One finger has to free locking pliers that are holding 7 kN. Design the lever for it; a soft sleeve will be moulded over the finger end.

Datum: the pliers' jaw pivot, x rearward, y up, tool locked. The lever turns on a 3 mm rivet at (83.5, -21), inside a channel 10 mm wide. In front, it lies between the channel's floor, y = -27 near x = 52 but -29.3 at x = 70, and the underside of a 4 mm thick link, y = -24.4 near x = 70. It must hold the link up there as a stop. When pressed, it lifts the link, with contact moving from 13 to 32 mm ahead of the rivet.

The finger presses down near x = 128 with up to 150 N, and the lever swings 13.8°. The other handle's edge is at y = -4.5. Whole tool at most 20 mm thick. 200,000 a year, at low cost.

At 150 N the finger's 44 mm arm puts about 510 N on the link at first contact, so the lever must be stiff for its size. I press it from 1.8 mm C45 as a small channel and harden it to 46 HRC.

The channel is 9.2 mm wide, 0.4 mm clear of the walls on each side. Its inside is almost a half round, so the link's two lower edges rest on the curve 0.8 mm above the floor. With the sheet's 1.8 mm, that makes up the 2.6 mm in height from the handle's floor under the nose to the link. The link bears some 18 mm behind that rest, where the lever is 2.3 mm clear of the floor, so the lever carries it as a beam between nose and rivet.

The walls are highest round the 3.2 mm rivet hole and fall towards the nose and the finger end. There the lever runs out into a paddle 36 mm long and 12.4 mm wide. It is a trough 3.2 mm high instead of a flat strip, for stiffness, and its rounded end suits the sleeve. The neck just ahead of the paddle is the most stressed place and should be tested at 150 N.

The model, in CadQuery:

```python
"""Release lever."""

import cadquery as cq

R = (83.5, -21)  # release lever in the moving handle
LEVER_HOLE = 3.2
LEVER_T, LEVER_W, LEVER_R = 1.8, 9.2, 4.5
PADDLE_AT, PADDLE_ANGLE, PADDLE_L, PADDLE_W, PADDLE_R = (108, -21.3), 9, 36, 12.4, 6
PADDLE_H, TROUGH_W = 3.2, 14  # the paddle is a shallow trough, stiff enough to free the full grip
PADDLE = cq.Location((*PADDLE_AT, 0), (0, 0, 1), PADDLE_ANGLE)


def on_paddle(x, y):
    return (PADDLE * cq.Location((x, y, 0))).toTuple()[0][:2]


LEVER_FORM = [
    *[(x, y, -5, LEVER_W / 2, LEVER_R) for x, y in [(47, -27), (72, -27), (82, -27.3), (90, -25.9), (99, -24.3)]],  # nose
    *[(*on_paddle(x, -PADDLE_H / 2), 0, TROUGH_W / 2, LEVER_R) for x in (-2, 0, 42)]]
LEVER_SIDE = [(51, -32, 0), (51, -24, 1), (69, -21.5, 20), (82, -15.6, 6), (93, -20.4, 8),
              *[(*on_paddle(x, PADDLE_H / 2), r) for x, r in [(-4, 10), (42, 0)]], (150, -32, 0)]
LEVER_PLAN = [(45, PADDLE_W / 2, 0), (PADDLE_AT[0] + PADDLE_L, PADDLE_W / 2, PADDLE_R)]
THROUGH = 60


def outline(corners):
    points = [(x, y) for x, y, r in corners]
    sketch = cq.Sketch().polygon([*points, points[0]])
    for x, y, r in corners:
        if r:
            sketch = sketch.reset().vertices(cq.selectors.NearestToPointSelector((x, y, 0))).fillet(r)
    return sketch.reset()


def whole(half):
    return [*half, *[(x, -y, r) for x, y, r in reversed(half)]]


def prism(corners, plane="XY"):
    """An outline drawn right through the piece."""
    return cq.Workplane(plane).placeSketch(outline(corners)).extrude(THROUGH, both=True)


def spans(rows):
    """Six sections from each given one to the next, on curves that run on smoothly and never overshoot."""
    rates = [[(v - u) / (b[0] - a[0]) for u, v in zip(a, b)] for a, b in zip(rows, rows[1:])]
    slopes = [rates[0], *([2 * p * q / (p + q) if p * q > 0 else 0 for p, q in zip(a, b)] for a, b in zip(rates, rates[1:])), rates[-1]]
    for a, b, p, q in zip(rows, rows[1:], slopes, slopes[1:]):
        yield [[u + (v - u) * t * t * (3 - 2 * t) + (b[0] - a[0]) * t * (1 - t) * (m * (1 - t) - n * t) for u, v, m, n in zip(a, b, p, q)]
               for t in (k / 5 for k in range(6))]


def section(x, low, high, half, radius, wall):
    wire = (
        cq.Workplane("YZ", origin=(x, (low + high) / 2, 0))
        .rect(high - low - 2 * wall, 2 * (half - wall))
        .val()
    )
    return wire.fillet2D(radius - wall, wire.Vertices())


def form(rows, wall=0):
    """The solid inside a form's outer face or, with a wall, inside its inner face."""
    first, *rest = [cq.Solid.makeLoft([section(*row, wall) for row in span]) for span in spans(rows)]
    return cq.Workplane(obj=first.fuse(*rest))


# Sheet pressed to a form, and trimmed to its side outline and its plan
lever = (
    form(LEVER_FORM)
    .cut(form(LEVER_FORM, LEVER_T))
    .intersect(prism(LEVER_SIDE))
    .intersect(prism(whole(LEVER_PLAN), "XZ"))
)
lever = lever.cut(cq.Workplane("XY").moveTo(*R).circle(LEVER_HOLE / 2).extrude(THROUGH / 2, both=True))

result = lever
```
